- Closes a servo motor's front housing and carries the shaft's rear bearing and the holding brake. 6,000 a year.
- Datum: shaft axis and joint face, rearward positive; X points to the connector.
- Front housing: an 80 mm cylinder with four ribs, 50.4 mm wide and flat at 40 mm from the axis; 75.3 mm bore with an O-ring at its mouth; M4 holes at (±35.8, ±21.8); 2 mm dowel at (−37.6, 15.3). The connector's gasket lies on the rib at +X and reaches over the joint to +2.
- Bearing 17 × 35 × 10, from −10.5 to −0.5; 650 N radial, and it locates the shaft axially.
- A board with a 45 mm bore lies at −10.2 to −8.6; the rotor ends at −15.6.
- Brake: 65 mm across, front at +12.8, three M3 on a 57 mm circle at 90°, 210° and 330°; 4.2 N m. Its plates start at +2.35; at each of these screws they leave a gap open outward from radius 25.2; its inner end is round, and from radius 28.5 it is 7 mm wide.
- Rear cover: 71.6 mm bore, sealed; its M3 screws pass at (±20.8, ±35.6).
- Eight thin leads, in a flat sleeve 1.8 mm thick, and an earth lead, in a 4 mm sleeve, pass at radius 30 to 35, 10° to 40°. The earth lead is screwed down here.
- Up to 110 °C.

One part must align bearing, brake and two housings, so I die-cast it in A380 and turn the seats true to each other.

- The web is 3 mm thick. A 42 mm boss reaches forward through the board's bore and stops at −14, 1.6 mm short of the rotor.
- The bearing enters from the front against a shoulder; a circlip groove holds it. The seat is 0.015 mm tight, and at 110 °C aluminium opens more than that, so the ring also needs retaining compound.
- Three posts, 6.2 mm wide at the top, carry the brake at +12.8. They leave a 51.2 mm opening for its plates, and 1.5 mm lips centre its rim.
- A 75.24 mm spigot centres the shield in front. A 71.54 mm ring centres the cover behind, with an O-ring groove round its foot.
- One curved slot, 4 mm wide, passes all nine leads. The earth screw has its own thickened pad.

The part in CadQuery (millimetres):

```python
"""End shield. Z = 0 is the joint face; names that end in _AT count from the front housing's mounting face, 85 mm ahead of it."""

import math
import cadquery as cq

FRAME = 80
RIB = 25.2
RIB_R, RIB_FOOT_R = 2.5, 0.6
RIB_DRAFT = 1  # on the flanks of the two side ribs
LEAD_IN = 0.3
PILOT_PLAY = 0.04
SEAM_AT = 85
MOUTH_D = 75.3
BOSS_D, BOSS_DRAFT, ROOT_R = 7, 3, 1  # screw bosses and cast corners
TIE_X = 35.8
TIE_Y = 21.8
DOWEL_XY = (-37.6, 15.3)
DOWEL_D = 2
DOWEL_PLAY = 0.02
CORD_DEEP = 0.8
SHIELD_T, WEB_FROM, WEB_TO = 3, -1, 2
SPIGOT_L, SPIGOT_PLAY, SPIGOT_BORE = 2.7, 0.06, 71.8
CENTRING_D, CENTRING_BORE, CENTRING_L, SHIELD_GROOVE_W = 71.6, 69, 2.5, 1.6  # the ring that centres the rear housing
REAR_BOSS_D, REAR_BOSS_FOOT_D, REAR_BOSS_L = 42, 43.2, 14
POST_W, POST_DRAFT, POST_BORE, POST_D, POST_LIP = 6.2, 1.5, 51.2, 68.6, 1.5
PASSAGE_R, PASSAGE_W, PASSAGE_FROM, PASSAGE_TO = 32.35, 4, 11, 37
EARTH_R, EARTH_ANGLE, EARTH_PAD_ARC, EARTH_PAD_W, EARTH_BOSS_L = 30.6, -15, 15, 8.6, 2.5
REAR_SCREW_X = 20.8
REAR_SCREW_Y = 35.6
REAR_BEARING, REAR_BEARING_AT, REAR_SHOULDER_D, REAR_SEAT_FIT = (17, 35, 10, 22.8, 0.3), 74.5, 31.4, 0.015  # 6003, the fixed one, N7
CIRCLIP_D = 37
CIRCLIP_GROOVE_W = 1.6
CIRCLIP_LAND = 35.1
STATOR_D = 75
BRAKE_D = 65
BRAKE_AT = 97.8
BRAKE_PCD = 57
MOUNT_ANGLE = 90
HUB_AT = REAR_BEARING_AT + REAR_BEARING[2]
PITCH = {2.5: 0.45, 3: 0.5, 4: 0.7, 5: 0.8}
CLEAR = {2.5: 2.9, 3: 3.4, 4: 4.5}
POST_TAP = 7.4
DRILL_PAST = 2  # pitches of core hole beyond the thread
POINT = 140


def polar(radius, angle):
    return radius * math.cos(math.radians(angle)), radius * math.sin(math.radians(angle))


def circle_of(diameter, count, first=0):
    return [polar(diameter / 2, first + 360 * k / count) for k in range(count)]


def slope(degrees):
    return math.tan(math.radians(degrees))


TIE_SCREWS = [(sx * TIE_X, sy * TIE_Y) for sx, sy in ((1, 1), (-1, 1), (-1, -1), (1, -1))]
REAR_SCREWS = [(sx * REAR_SCREW_X, sy * REAR_SCREW_Y) for sx, sy in ((1, 1), (-1, 1), (-1, -1), (1, -1))]
BRAKE_MOUNTS = circle_of(BRAKE_PCD, 3, MOUNT_ANGLE)
EARTH_XY = polar(EARTH_R, EARTH_ANGLE)


def corners(*points):
    """A filter for the upright edges at these points and at their mirror images."""
    def at_corner(edge):
        c = edge.Center()
        return any(math.hypot(abs(c.x) - x, abs(c.y) - y) < 0.01 for x, y in points)
    return at_corner


def revolved(*points):
    """A section revolved about Z: (diameter, z), or (diameter, z, radius) where the corner is rounded."""
    outline = [(d / 2, z) for d, z, *_ in points]
    section = cq.Sketch().polygon(outline + outline[:1])
    for d, z, radius in (p for p in points if len(p) == 3):
        section = section.reset().vertices(cq.selectors.NearestToPointSelector((d / 2, z, 0))).fillet(radius)
    return cq.Workplane("XZ").placeSketch(section.reset()).revolve(360, (0, 0, 0), (0, 1, 0))


def tapped(d, deep):
    """A blind hole along -Z that ends in the drill's point, with its thread at the major diameter."""
    core, core_deep = d - PITCH[d], deep + DRILL_PAST * PITCH[d]
    return revolved((0, 0), (d, 0), (d, -deep), (core, -deep), (core, -core_deep),
                    (0, -core_deep - core / 2 / slope(POINT / 2)))


def shield_rim():
    """The body's section: a cylinder with four ribs."""
    half = FRAME / 2
    foot_x = math.sqrt(half**2 - RIB**2)
    flank = RIB + (half - foot_x) * slope(RIB_DRAFT)
    foot_y = math.sqrt(half**2 - flank**2)
    mid = half * math.sqrt(0.5)
    return (
        cq.Workplane("XY")
        .moveTo(half, -RIB)
        .lineTo(half, RIB)
        .lineTo(foot_x, RIB)
        .threePointArc((mid, mid), (flank, foot_y))
        .lineTo(RIB, half)
        .lineTo(-RIB, half)
        .lineTo(-flank, foot_y)
        .threePointArc((-mid, mid), (-foot_x, RIB))
        .lineTo(-half, RIB)
        .lineTo(-half, -RIB)
        .lineTo(-foot_x, -RIB)
        .threePointArc((-mid, -mid), (-flank, -foot_y))
        .lineTo(-RIB, -half)
        .lineTo(RIB, -half)
        .lineTo(flank, -foot_y)
        .threePointArc((mid, -mid), (foot_x, -RIB))
        .close()
        .moveTo(0, 0)
        .circle(STATOR_D / 2 - 1)
        .extrude(SHIELD_T)
        .edges("|Z").filter(corners((flank, foot_y), (RIB, half), (half, RIB))).fillet(RIB_R)
        .edges("|Z").filter(corners((foot_x, RIB))).fillet(RIB_FOOT_R)
    )


def shield_bosses():
    """The brake's three posts, each with a lip that centres it, and the pad of the earth screw."""
    seat, top, ring = BRAKE_AT - SEAM_AT, BRAKE_AT - SEAM_AT + POST_LIP, SHIELD_T + CENTRING_L
    pilot_d = BRAKE_D + PILOT_PLAY
    posts = (
        cq.Workplane("XY", origin=(0, 0, top))
        .polarArray(BRAKE_PCD / 2 + 5, MOUNT_ANGLE, 360, 3)
        .slot2D(10 + POST_W, POST_W)
        .extrude(WEB_TO - top, taper=-POST_DRAFT)
        .intersect(revolved((POST_BORE, WEB_TO), (CENTRING_D - 1, WEB_TO), (CENTRING_D - 1, ring), (POST_D, top), (pilot_d + 2 * LEAD_IN, top),
                            (pilot_d, top - LEAD_IN), (pilot_d, seat), (POST_BORE + 2 * (seat - WEB_TO) * slope(POST_DRAFT), seat)))
    )
    pad_l = 4 * EARTH_R * math.sin(math.radians(EARTH_PAD_ARC / 4))
    pad = (
        cq.Workplane("XY", origin=(0, 0, SHIELD_T))
        .moveTo(*polar(EARTH_R, EARTH_ANGLE - EARTH_PAD_ARC / 2))
        .slot2D(pad_l + EARTH_PAD_W, EARTH_PAD_W, 90 + EARTH_ANGLE - EARTH_PAD_ARC / 4)
        .extrude(WEB_TO - SHIELD_T, taper=-BOSS_DRAFT)
    )
    boss = cq.Solid.makeCone(BOSS_D / 2, BOSS_D / 2 + 0.2, EARTH_BOSS_L + WEB_FROM, cq.Vector(*EARTH_XY, -EARTH_BOSS_L))
    return posts.union(pad).union(cq.Workplane(obj=boss))


spigot_d, ring_d, ring = MOUTH_D - SPIGOT_PLAY, CENTRING_D - SPIGOT_PLAY, SHIELD_T + CENTRING_L
bearing_d, mouth, seat = REAR_BEARING[1] - REAR_SEAT_FIT, REAR_BEARING_AT - SEAM_AT, HUB_AT - SEAM_AT
hub = revolved((REAR_SHOULDER_D, WEB_TO), (CENTRING_BORE - 0.2, WEB_TO, 0.5), (CENTRING_BORE, ring), (ring_d - 2 * LEAD_IN, ring), (ring_d, ring - LEAD_IN),
               (ring_d, SHIELD_T), (spigot_d, SHIELD_T), (spigot_d, LEAD_IN - SPIGOT_L), (spigot_d - 2 * LEAD_IN, -SPIGOT_L), (SPIGOT_BORE, -SPIGOT_L),
               (SPIGOT_BORE - 0.3, WEB_FROM, 0.8), (REAR_BOSS_FOOT_D, WEB_FROM, ROOT_R), (REAR_BOSS_D, -REAR_BOSS_L, 0.5),
               (CIRCLIP_LAND + 2 * LEAD_IN, -REAR_BOSS_L), (CIRCLIP_LAND, LEAD_IN - REAR_BOSS_L), (CIRCLIP_LAND, mouth), (bearing_d, mouth), (bearing_d, seat),
               (REAR_SHOULDER_D, seat))
shield = shield_rim().union(hub).union(shield_bosses())

circlip_groove = cq.Workplane("XY", origin=(0, 0, mouth)).circle(CIRCLIP_D / 2).extrude(-CIRCLIP_GROOVE_W)
cord_groove = (
    cq.Workplane("XY", origin=(0, 0, SHIELD_T))
    .circle(CENTRING_D / 2 + SHIELD_GROOVE_W)
    .circle(CENTRING_D / 2)
    .extrude(-CORD_DEEP)
)
shield = shield.cut(circlip_groove).cut(cord_groove)

post_hole = tapped(3, POST_TAP)
for x, y in BRAKE_MOUNTS:
    shield = shield.cut(post_hole.translate((x, y, BRAKE_AT - SEAM_AT)))

passage_in, passage_out = PASSAGE_R - PASSAGE_W / 2, PASSAGE_R + PASSAGE_W / 2
passage_mid = (PASSAGE_FROM + PASSAGE_TO) / 2
through = (
    cq.Workplane("XY", origin=(0, 0, SHIELD_T))
    .pushPoints(TIE_SCREWS).circle(CLEAR[4] / 2)
    .pushPoints(REAR_SCREWS).circle(CLEAR[3] / 2)
    .pushPoints([DOWEL_XY]).circle((DOWEL_D + DOWEL_PLAY) / 2)
    .pushPoints([EARTH_XY]).circle(3 / 2)
    .extrude(-SHIELD_T - SPIGOT_L)
)
passage = (
    cq.Workplane("XY", origin=(0, 0, SHIELD_T))
    .moveTo(*polar(passage_in, PASSAGE_FROM))
    .threePointArc(polar(passage_in, passage_mid), polar(passage_in, PASSAGE_TO))
    .tangentArcPoint(polar(passage_out, PASSAGE_TO), relative=False)
    .threePointArc(polar(passage_out, passage_mid), polar(passage_out, PASSAGE_FROM))
    .tangentArcPoint(polar(passage_in, PASSAGE_FROM), relative=False)
    .close()
    .extrude(-SHIELD_T - SPIGOT_L)
)

result = shield.cut(through).cut(passage)
```
